This is the head of the rod that tilts a walking robot's foot. It runs on a crank pin and must also rock on it.

Datum is the middle of the pin's barrel, 4.7 mm across at its crown. A 5.4 mm shoulder stands 2.4 mm inboard. A snap lip begins 2.3 mm outboard, rises to 5.5 mm across at 2.58 mm, and its nose ends at 3.8 mm. The head turns right round at 15 rpm and rocks 8° each way.

The rod ends in a cross axle, 4.8 mm with 1.8 mm ribs, at right angles to the pin and 8 mm behind it. The axle stops 0.1 mm below the barrel's height, and a sleeve on it, 7.6 mm across its corners, begins 8.1 mm below.

The load is 2 N along the rod, or 18 N if the foot is held. An arm guide sweeps close past the outboard face. Stay within 3.8 mm of the datum there and set the edges back. We make 40,000 a year.

Rocking comes first. A hole that bore over the head's whole thickness would hit the shoulder and the lip. Counterbores 1.8 mm deep leave only 3.8 mm of a 4.9 mm hole to bear, with 0.4 mm free toward the lip. At 8° the hole's edge moves 2.45 × sin 8° = 0.34 mm, so it stays clear. The lip's crest needs more room: it swings to 2.75 × cos 8° + 2.58 × sin 8° = 3.08 mm from the hole's axis, and the radius of a usual 6.2 mm counterbore is 3.10 mm. Moulding tolerance can take up that 0.02 mm. So the counterbores are 6.4 mm across, which leaves the crest 0.12 mm.

Those deep counterbores thin the ring, so its outside is 8.2 mm, which leaves 0.8 mm of wall up to the bevels and 0.5 mm at the faces. The head is 7.4 mm thick. Bevels of 30° over the last 0.7 mm bring each ring back to 7.4 mm at both faces, where the arm guide passes.

A second, idle hole 8 mm below the first makes the head symmetrical, so it can go on either way up. Its ring reaches down beside the sleeve and clears it by 8 − 4.1 − 3.8 = 0.1 mm.

It is moulded in ABS, with two side cores that meet in the cross hole. Two opposite ribs of the axle fit 0.05 mm tight.

The part in CadQuery (millimetres):

```python
"""Twin block. No thicker than the boss round its cross hole, and bevelled round its counterbores.

The origin is on the axis of the rod's axle, midway between the two pin holes. The brief's datum is at (8, 4, 0);
the pin lies along Z, and +Y points up the rod.
"""

import math
import cadquery as cq

U = 8.0                             # hole pitch
BEAM_W = 7.4
BEAM_T = 7.8
HOLE_D = 4.9
CBORE_D = 6.2
WALL = 1.1
DRAFT, FINE_DRAFT = 1.0, 0.6
AXLE_D, AXLE_RIB = 4.8, 1.8
AXLE_GRIP, AXLE_PLAY = 0.05, 0.05   # two opposite ribs spring a cross hole's wall oval, and the rest is clear: it slides at 10 to 25 N
LEAD_IN = 0.4
WAIST_D, WAIST_FLATS, FLANGE_L = 6.6, 5.9, 1.2
HEAD_CBORE_D, HEAD_CBORE_DEPTH = 6.4, 2.0   # wide enough for the crest of the pin's lip when the head rocks
HEAD_RING_D = 8.2                   # a full wall round the head's deep counterbores
HEAD_BEVEL, HEAD_BEVEL_L = 30, 0.7  # the rings taper back to a beam's width at both faces, where the arm's guide passes


def tan(angle):
    return math.tan(math.radians(angle))


def cross(plane, grow=0.0):
    """Section of a cross axle, or of a hole so much larger."""
    r, h = (AXLE_D + grow) / 2, (AXLE_RIB + grow) / 2
    a = math.sqrt(r**2 - h**2)
    return (
        cq.Workplane(plane)
        .moveTo(a, -h).threePointArc((r, 0), (a, h))
        .lineTo(h, h).lineTo(h, a).threePointArc((0, r), (-h, a))
        .lineTo(-h, h).lineTo(-a, h).threePointArc((-r, 0), (-a, -h))
        .lineTo(-h, -h).lineTo(-h, -a).threePointArc((0, -r), (h, -a))
        .lineTo(h, -h).close()
    )


def cross_hole():
    """The room of a cross hole along Y. It flares from Y = 0, but for two straight seats on the Z axis, which grip."""
    seats = (
        cq.Workplane("XZ")
        .circle(U / 2).circle((AXLE_D - AXLE_GRIP) / 2)
        .extrude(U, both=True)
        .cut(cq.Workplane("XZ").box(2 * U, AXLE_RIB + LEAD_IN, 3 * U))
    )
    return cross("XZ", AXLE_PLAY).extrude(U / 2, both=True, taper=-FINE_DRAFT).cut(seats)


def pin_hole(length, depth, cbore_d):
    """The room of a pin hole along Z, counterbored so deep and so wide at both ends."""
    seat, end = length / 2 - depth, length / 2 + LEAD_IN
    half = [(HOLE_D / 2 + seat * tan(DRAFT), seat), (cbore_d / 2, seat), (cbore_d / 2 + (end - seat) * tan(DRAFT), end), (0, end)]
    return (
        cq.Workplane("XZ")
        .polyline([(HOLE_D / 2, 0), *half, *[(r, -z) for r, z in reversed(half)]])
        .close()
        .revolve(360, (0, 0), (0, 1))
    )


def twin_blank(reach, width, ring_d):
    """A stem along X with two rings side by side at its end, whose sides lean in from the parting line."""
    blank = cq.Workplane("XY").rect(2 * reach, width).extrude(BEAM_T / 2, both=True, taper=DRAFT)
    web = (
        cq.Workplane("XY", origin=(reach, 0, 0))
        .rect(U / 2 + 2 * (ring_d - width), U)
        .extrude(BEAM_T / 2, both=True, taper=DRAFT)
    )
    blank = blank.union(web)
    for y in (U / 2, -U / 2):
        ring = cq.Workplane("XY", origin=(reach, y, 0)).circle(ring_d / 2).extrude(BEAM_T / 2, both=True, taper=DRAFT)
        blank = blank.union(ring)
    return blank


def waist(length):
    """What is cut away round the boss between its flanges."""
    r, flat = WAIST_D / 2, WAIST_FLATS / 2
    x = -math.sqrt(r**2 - flat**2)
    core = (
        cq.Workplane("XZ")
        .moveTo(x, -flat).lineTo(U, -flat).lineTo(U, flat).lineTo(x, flat)
        .threePointArc((-r, 0), (x, -flat))
        .close()
        .extrude(U, both=True)
    )
    return cq.Workplane("XY", origin=(CBORE_D / 2 - U / 2, 0, 0)).box(U, length, U + 1).cut(core)


# Bevelled head, and a stem that is round about the cross hole
head_h = BEAM_W / 2 - HEAD_BEVEL_L
bevel = (
    cq.Workplane("XY", origin=(U, 0, head_h))
    .slot2D(U + HEAD_RING_D, HEAD_RING_D, 90)
    .extrude(HEAD_BEVEL_L, taper=HEAD_BEVEL)
)
stem = (
    cq.Workplane("XZ")
    .moveTo(0, -BEAM_W / 2).lineTo(U, -BEAM_W / 2).lineTo(U, BEAM_W / 2).lineTo(0, BEAM_W / 2)
    .threePointArc((-BEAM_W / 2, 0), (0, -BEAM_W / 2))
    .close()
    .extrude(BEAM_W / 2, both=True)
)
envelope = (
    cq.Workplane("XY", origin=(U, 0, 0))
    .slot2D(U + HEAD_RING_D, HEAD_RING_D, 90)
    .extrude(head_h, both=True)
    .union(bevel)
    .union(bevel.mirror("XY"))
    .union(stem)
)

# The boss is waisted between its flanges
between = BEAM_W - 2 * FLANGE_L
bore = pin_hole(BEAM_T, HEAD_CBORE_DEPTH, HEAD_CBORE_D)

result = (
    twin_blank(U, BEAM_W, HEAD_RING_D)
    .intersect(envelope)
    .cut(waist(between))
    .cut(cq.Workplane("XY").box(AXLE_RIB + LEAD_IN, between - WALL, U))
    .cut(cross_hole())
    .cut(bore.translate((U, U / 2, 0)))
    .cut(bore.translate((U, -U / 2, 0)))
)
```
